We need the small wheel that drives a welding robot's swivel from its servo motor. Heights are from the motor's flange, along the shaft.

- Shaft: 19 mm, shoulder at 8 mm, end at 34.5 mm. Its key is 6 mm wide, with its top 11.9 mm from the axis.
- An M5 screw in the shaft's end holds the wheel by a 24 mm washer.
- Mating gear: 102 teeth, module 1.5, 20°, its axis 96 mm away, its teeth from 20 to 34 mm high. They are cut 0.1 mm thin.
- Play between the teeth: 0.25 mm at most.
- Torque 3.2 N m, peaks of 9.5 N m, both ways, at 3,700 rpm in grease.
- Motor and wheel lift out together through a 46 mm hole.

1,000 a year.

The centre distance settles the teeth: 2 × 96 / 1.5 − 102 = 26. Their tips are 42 mm across, so the wheel passes the 46 mm hole.

The teeth run from 19 to 35 mm, 1 mm past the gear at each end, so small errors of height cost no contact. They are also thinned by 0.1 mm, which makes 0.2 mm of play in all.

At the peak, 9.5 N m / 19.5 mm puts 490 N on a tooth, about 70 MPa at its root. Strength is easy; wear from constant reversing is what matters. So the wheel is hobbed from 16MnCr5 and case-hardened, and its bore is ground afterwards to run true.

A plain 32 mm hub fills the space down to the shaft's shoulder. The top stands 0.5 mm above the shaft's end, so the washer clamps the wheel and not the shaft. About 5 mm of steel remains between keyway and tooth root.

The part in build123d (millimetres):

```python
"""Pinion."""

import math
from collections import namedtuple
from build123d import *

Servo = namedtuple("Servo", "side length spigot circle thread flange shaft reach key")
SERVO = {80: Servo(80, 144, 70, 90, 5, 8, 19, 34.5, 6), 60: Servo(60, 100, 50, 70, 4, 7, 11, 28, 4), 40: Servo(40, 96, 30, 46, 4, 5, 8, 25, 3)}
GEAR_MODULE = 1.5
PINION_TEETH = 26
BACKLASH = 0.1
PINION_Z = (8, 19, 35)


def polar(r, angle, at=(0, 0)):
    return (at[0] + r * math.cos(math.radians(angle)), at[1] + r * math.sin(math.radians(angle)))


CUT = Mode.SUBTRACT
WAY = {"x": Vector(1, 0, 0), "y": Vector(0, 1, 0), "z": Vector(0, 0, 1)}


def level(axis, at):
    """The sketch plane across an axis. Its coordinates are y, z across x; x, z across y; x, y across z."""
    return {"x": Plane.YZ.offset(at), "y": Plane.XZ.offset(-at), "z": Plane.XY.offset(at)}[axis]


def corners(*points):
    """The circles that round a polygon of (u, v, radius), given anticlockwise."""
    circles = []
    for k, (u, v, r) in enumerate(points):
        a = (Vector(u, v) - Vector(points[k - 1][:2])).normalized()
        b = (Vector(points[(k + 1) % len(points)][:2]) - Vector(u, v)).normalized()
        r = math.copysign(r, a.cross(b).Z)
        centre = Vector(u, v) + Vector(-a.Y - b.Y, a.X + b.X) * (r / (1 + a.dot(b)))
        circles.append((centre.X, centre.Y, r))
    return circles


def rect(u0, u1, v0, v1, r=0):
    return corners((u0, v0, r), (u1, v0, r), (u1, v1, r), (u0, v1, r))


def outline(circles, inset=0):
    """The sketch that a band makes round circles (u, v, radius), anticlockwise; a negative radius is a hollow."""
    circles = [(Vector(u, v), r - inset) for u, v, r in circles]
    with BuildSketch() as sketch:
        if len(circles) == 1:
            with Locations(circles[0][0]):
                Circle(circles[0][1])
        else:
            pairs = list(zip(circles, circles[1:] + circles[:1]))
            normals = [math.atan2((q - p).Y, (q - p).X) - math.acos(max(-1, min(1, (r - s) / (q - p).length))) for (p, r), (q, s) in pairs]
            on = lambda centre, r, angle: centre + Vector(math.cos(angle), math.sin(angle)) * r
            with BuildLine():
                for k, ((p, r), (q, s)) in enumerate(pairs):
                    if abs(r) > 1e-6:
                        swept = (normals[k] - normals[k - 1]) % math.copysign(math.tau, r)
                        ThreePointArc(on(p, r, normals[k - 1]), on(p, r, normals[k - 1] + swept / 2), on(p, r, normals[k]))
                    Line(on(p, r, normals[k]), on(q, s, normals[k]))
            make_face()
    return sketch.sketch


def prism(axis, circles, a, b, mode=Mode.ADD, inset=0, on=Location()):
    """Extrudes an outline from a to b along an axis."""
    face = level(axis, a) * outline(circles, inset)
    add(extrude(face, abs(b - a), WAY[axis] * math.copysign(1, b - a), mode=Mode.PRIVATE).moved(on), mode=mode)


def rod(axis, d, a, b, at=((0, 0),), mode=Mode.ADD, on=Location()):
    """Round bosses or holes of diameter d from a to b along an axis."""
    with BuildSketch(level(axis, a)) as sketch:
        with Locations(*at):
            Circle(d / 2)
    add(extrude(sketch.sketch, abs(b - a), WAY[axis] * math.copysign(1, b - a), mode=Mode.PRIVATE).moved(on), mode=mode)


def turned(axis, profile, at=(0, 0), mode=Mode.ADD, on=Location()):
    """Revolves a closed profile of (diameter, place) about an axis."""
    base = level(axis, 0)
    origin = base.from_local_coords(at)
    with BuildSketch(Plane(origin, base.x_dir, base.x_dir.cross(WAY[axis]))) as sketch:
        with BuildLine():
            Polyline(*[(d / 2, t) for d, t in profile], close=True)
        make_face()
    add(revolve(sketch.sketch, Axis(origin, WAY[axis]), mode=Mode.PRIVATE).moved(on), mode=mode)


def seat(axis, d, mouth, floor, at=(0, 0), lead=0.5):
    """A bored seat with a lead-in chamfer at its mouth."""
    step = math.copysign(lead, floor - mouth)
    turned(axis, [(0, mouth), (d + 2 * lead, mouth), (d, mouth + step), (d, floor), (0, floor)], at, CUT)


def spur_teeth(teeth):
    """The sketch of an involute wheel of 20 degrees, with a tooth on +x."""
    pitch = GEAR_MODULE * teeth / 2
    base, tip, root = pitch * math.cos(math.radians(20)), pitch + GEAR_MODULE, pitch - 1.25 * GEAR_MODULE
    unwound = lambda r: math.sqrt(max(r / base, 1) ** 2 - 1) - math.acos(min(base / r, 1))
    half = lambda r: math.degrees(math.pi / (2 * teeth) - BACKLASH / (2 * pitch) + unwound(pitch) - unwound(r))
    with BuildSketch() as wheel:
        with BuildLine():
            for k in range(teeth):
                angle, step = 360 * k / teeth, 360 / teeth
                ThreePointArc(*[polar(r, angle - half(r)) for r in (root, pitch, tip)])
                Line(polar(tip, angle - half(tip)), polar(tip, angle + half(tip)))
                ThreePointArc(*[polar(r, angle + half(r)) for r in (tip, pitch, root)])
                Line(polar(root, angle + half(root)), polar(root, angle + step - half(root)))
        make_face()
    return wheel.sketch


s, (hub, teeth, top) = SERVO[80], PINION_Z
with BuildPart() as pinion:
    extrude(level("z", teeth) * spur_teeth(PINION_TEETH), top - teeth)
    rod("z", 32, hub, teeth)
    seat("z", s.shaft, hub, top)
    prism("z", rect(0, s.shaft / 2 + 2.8, -s.key / 2, s.key / 2), hub, top, CUT)  # DIN 6885 keyway

result = pinion.part
```
